Four folded bellows, each 226 mm wide, cover the two channels at the sides of a measuring table, and both edges of each must rest on a ledge over a channel length of 1688 mm. The datum is the bellows' underside. Along one edge, 2 mm away, stands the side of a steel table bar that reaches 7 mm above the datum and 33 mm below it. Along the other edge, also 2 mm away, hangs the 2 mm thick lip of a steel sheet rim, which ends level with the datum. A moving column cover passes 28 mm from the bar's side, and on the rim's side it sweeps only 2 mm above the datum. The load is the bellows, under 0.3 kg each, and an occasional hand. One part should serve all four edges, which makes 240 a year.

A standard angle does this without any machining. I saw 25 × 25 × 3 mm S235 to 1660 mm, which leaves 14 mm at each end of the channel, and weld it on in stitches. Steel suits, because bar and rim are steel too, and it is painted black.

On the bar, one leg lies flat against the side and the other forms the ledge. The ledge ends 25 mm out, so the column cover passes with 3 mm to spare and the bellows rest on 23 mm.

At the rim the same angle sits under the lip with one leg hanging down. It reaches 7 mm beyond the lip's face, so the lip's edge stands on it for the weld, and 18 mm toward the bellows, which rest on 16 mm. Nothing rises above the ledge there, so the cover keeps its 2 mm.

The part in OpenSCAD (millimetres):

```openscad
// Bellows guide. The bellows lie on the face at Y = 0, and Y points down; Z runs along the channel from its middle.

$fn = 96;

// the bellows lie on 23 and 16 mm of ledge, with 2 mm of side play
guide_leg = 25;
guide_t = 3;
guide_l = 1660;

linear_extrude(height = guide_l, center = true)
    union() {
        square([guide_leg, guide_t]);
        square([guide_t, guide_leg]);
    }
```
